- Rotating shell of a direct-drive wheel. It joins tyre, magnets and outboard bearing. 400 a year.
- Datum: the tyre's middle plane, z outboard.
- Tyre: bore 116, 45 wide, centred on z 0.
- Magnet ring: 102 outside, 20 long, from z −9 to 11. Only 0.6 mm of air separates it from the stator, whose windings reach z 14.
- Bearing 6002, 32 outside, from z 16 to 25. The outer ring turns with the wheel. The axle's tip ends at z 25.
- A cover with the second bearing closes the inboard side at z −17, on a 102 mm spigot 2 mm long and six M3 screws at radius 54.5.
- Peak torque 12 N m; 340 N on the tyre.
- A fixed plate edge stands at z 33.
- Splashes and disinfectant must stay out of the motor.

The 0.6 mm air gap rules this piece. Magnet seat, bearing seat and cover spigot must run true to each other, so all three are turned in one chucking, from 6061 bar.

The magnet ring slides in to a shoulder at z 11. The bearing seat is N7, tight, because the outer ring turns under the load and would creep in a loose seat. The outboard face is closed, so there is no seal on that side. It is 4 mm thick over most of its width and rises to a crown round the bearing that ends at z 29, 4 mm short of the plate.

At z −17 hub and cover meet metal on metal, with no groove or gasket, and liquid would creep through a dry joint and past the screws into the motor. So before the cover goes on, the hub's face gets a thin, unbroken bead of neutral-cure silicone inside the screw circle, on the 1.6 mm of flat between the bore's chamfer and the threads. The screws are tightened while it is wet, so the metal still meets and the second bearing keeps its place. Whoever opens the motor cleans both faces and lays a new bead.

The rim is 7 mm thick between tyre and magnets. That leaves 2 mm on each side of the M3 threads, which are 8 mm deep. The tyre and magnets are bonded on. Twelve newton metres at the magnets' 51 mm radius is 235 N over 6,400 mm², or 0.04 MPa, little for the glue. Anodising covers the damp.

The model, in CadQuery:

```python
"""Hub."""

import math
import cadquery as cq


def polar(r, angle):
    return r * math.cos(math.radians(angle)), r * math.sin(math.radians(angle))


HUB_R, HUB_MOUTH, HUB_FLOOR, MAGNET_R, STACK = 58, -17, 16, 51, (-9, 11)
BEARING_OD = 32
BEARING_W = 9
HUB_THREAD = 8
HUB_SCREWS = [polar(54.5, 60 * k) for k in range(6)]


def turned(*profile):
    return cq.Workplane("XZ").polyline(profile).close().revolve(360, (0, 0, 0), (0, 1, 0))


SEAT_R = BEARING_OD / 2 - 0.01
AXLE_TIP = HUB_FLOOR + BEARING_W
HUB_INSIDE = ((MAGNET_R + 0.4, HUB_MOUTH), (MAGNET_R, HUB_MOUTH + 0.4), (MAGNET_R, STACK[1]), (MAGNET_R - 2, STACK[1]), (MAGNET_R - 2, HUB_FLOOR), (SEAT_R + 0.5, HUB_FLOOR),
              (SEAT_R, HUB_FLOOR + 0.5), (SEAT_R, AXLE_TIP), (13, AXLE_TIP), (13, AXLE_TIP + 1.5))
HUB_OUTSIDE = ((20, 29), (24, 20), (HUB_R - 1, 20), (HUB_R, 19), (HUB_R, HUB_MOUTH))

hub = turned((0, HUB_OUTSIDE[0][1]), (0, HUB_INSIDE[-1][1]), *HUB_INSIDE[::-1], *HUB_OUTSIDE[::-1])
# inside the screws, the face gets a bead of silicone before the cover goes on
screws = cq.Workplane("XY", origin=(0, 0, HUB_MOUTH)).pushPoints(HUB_SCREWS)
hub = hub.cut(screws.circle(1.5).extrude(HUB_THREAD))
hub = hub.cut(screws.circle(1.25).extrude(HUB_THREAD + 2))

result = hub
```
